- End plate of a buoyancy unit: carries motor, screw and guides, and passes the piston's load to the hull.
- Datum: screw axis x 0, y 0; piston-side face z 0; hull seat at z 4.
- Cylinder: 67 mm outside; four M2.5 threads on 61.4 mm, at 45° and every 90°.
- Hull: ring seat, 56 mm inside, in a 67.4 mm bore; 2.6 mm peg at x −30.7.
- Screw: 8 mm bush; thrust bearing, 12 mm across, presses 450 N on z 0.
- Gear motor at y 16.5: pilot 6 × 1 mm, two M2 12 mm apart, 3 mm shaft. A 7 × 3 mm ball bearing supports the shaft on the gear side; the pinion starts at z 5.1.
- Guide rods, 4 mm, at x ±19. Position sensor, 9.5 mm, at y −18. Cable bush, 4 mm, at x 11, y 16.5.
- Dry; 30 a year.

Motor, guide rods and sensor must all be placed from the screw axis, so I mill their holes in one plate of 6061-T6 aluminium.

The plate is a 67 mm disc, 4 mm thick. The bearing's 450 N acts at the centre and the hull holds the rim at 56 mm. For a plain disc that gives 3 × 450 / (2π × 4²) × (1.33 ln(28/6) + 1) = 41 MPa. The holes may raise it two or three times, still well under 275.

All screws are countersunk on the gear side. The rim then lies flat on the hull's ring, and the gears run clear.

The guide rods press into 3.98 mm holes. The pinion's bearing goes into a 7.05 mm pocket, 2.5 mm deep, and is bonded once the motor is on, so the shaft sets its place. It stands 0.5 mm proud and clears the pinion by 0.6 mm. A 3 mm hole over the hull's peg lets the unit in one way round only.

The part in build123d (millimetres):

```python
"""Gear plate. Here z runs 20 mm higher than in the brief: the piston-side face is at z 20, the hull seat at z 24."""

import math
from build123d import *

CYLINDER_D = 67
GEAR_PLATE_Y, GEAR_PLATE_T, GEAR_PLATE_BOLTS, GEAR_PLATE_ANGLES, KEY_ANGLE = 20, 4, 61.4, (45, 135, 225, 315), 180
SCREW_BUSH_D = 8
MODULE = 0.5
PINION_TEETH = 22
WHEEL_TEETH = 44
PINION_SEAT = (7.05, 2.5)
GEAR_CENTRES = MODULE * (PINION_TEETH + WHEEL_TEETH) / 2
GEAR_MOTOR_HOLES = 12
GEAR_MOTOR_PILOT = 6
ROD_X = 19
ROD_SEAT = 3.98
POT_Y = -18
POT_D = 9.5
LEAD_HOLE = (11, GEAR_CENTRES, 4.1)
SUBTRACT = Mode.SUBTRACT


def rod(d, start, end, mode=Mode.ADD):
    """A cylinder along z."""
    with Locations((0, 0, (start + end) / 2)):
        Cylinder(d / 2, abs(end - start), mode=mode)


def bore(d, start, end):
    rod(d, start, end, SUBTRACT)


def sink(d, z, way):
    """A countersink of 90 degrees whose mouth lies at z and looks along way."""
    with Locations(Pos(0, 0, z) * Rot(0 if way < 0 else 180, 0, 0)):
        Cone(d / 2, 0.5, d / 2 - 0.5, align=(Align.CENTER, Align.CENTER, Align.MIN), mode=SUBTRACT)


def polar(r, angle):
    return r * math.cos(math.radians(angle)), r * math.sin(math.radians(angle))


GEAR_PLATE_HOLES = [Pos(*polar(GEAR_PLATE_BOLTS / 2, a)) for a in GEAR_PLATE_ANGLES]
GEAR_MOTOR_SCREWS = [Pos(s * GEAR_MOTOR_HOLES / 2, GEAR_CENTRES) for s in (-1, 1)]

back = GEAR_PLATE_Y + GEAR_PLATE_T
with BuildPart() as plate:
    rod(CYLINDER_D, GEAR_PLATE_Y, back)
    holes = [(0, 0, SCREW_BUSH_D), (0, GEAR_CENTRES, GEAR_MOTOR_PILOT + 0.05), (0, POT_Y, POT_D + 0.1), (-ROD_X, 0, ROD_SEAT), (ROD_X, 0, ROD_SEAT), LEAD_HOLE, (*polar(GEAR_PLATE_BOLTS / 2, KEY_ANGLE), 3)]
    for x, y, d in holes:
        with Locations((x, y)):
            bore(d, GEAR_PLATE_Y, back)
    with Locations((0, GEAR_CENTRES)):
        bore(PINION_SEAT[0], back - PINION_SEAT[1], back)
    with Locations(*GEAR_MOTOR_SCREWS):
        bore(2.2, GEAR_PLATE_Y, back)
        sink(4, back, 1)
    with Locations(*GEAR_PLATE_HOLES):
        bore(2.7, GEAR_PLATE_Y, back)
        sink(4.9, back, 1)

result = plate.part
```
